Five drivers are screwed to the outside of each sealed loudspeaker box, and the air inside must not escape past their flanges. This part makes that seal; at 150 boxes a year, 750 are used. All sizes are on the driver's axis. The painted plywood panel has a 76 mm opening. The driver's flange has a rim round its back, 94.4 mm in diameter inside, which lands on the panel and leaves a gap of 1 mm. Four 3.5 mm screws cross the gap on an 85 mm circle, at 90 degrees, and their pilot holes run right through the panel into the box, so they can leak too. The screws should not have to pull more than about 40 N each. Drivers are sometimes replaced, and the seal must stay in position while one is offered up.

The gap is fixed at 1 mm by the rim, so the seal only has to be soft and somewhat thicker. I choose closed-cell foam, 1.5 mm thick, which is squeezed by a third. Its closed cells keep air from passing through the foam itself. One face is self-adhesive and sticks to the flange, so the ring goes in with the driver.

The bore is 76 mm, flush with the panel's opening. The outside is 94 mm, which just drops inside the rim. Four 4 mm holes clear the screws and leave 2.5 mm of foam on both sides of each one, so the ring also seals round the pilots.

Those narrow webs and the modest number suit cutting from sheet by laser or knife, with no die to pay for. The screw force is an estimate until the first driver is fitted.

The model, in CadQuery:

```python
"""Driver gasket."""

import cadquery as cq

CLEARANCE = 4
SCREW_CIRCLE = 85
CUTOUT = 76
DRIVER_FOAM = 1.5
GASKET_D = 94

gasket = (
    cq.Workplane("XY")
    .circle(GASKET_D / 2)
    .circle(CUTOUT / 2)
    .polarArray(SCREW_CIRCLE / 2, 0, 360, 4)
    .circle(CLEARANCE / 2)
    .extrude(DRIVER_FOAM)
)

result = gasket
```
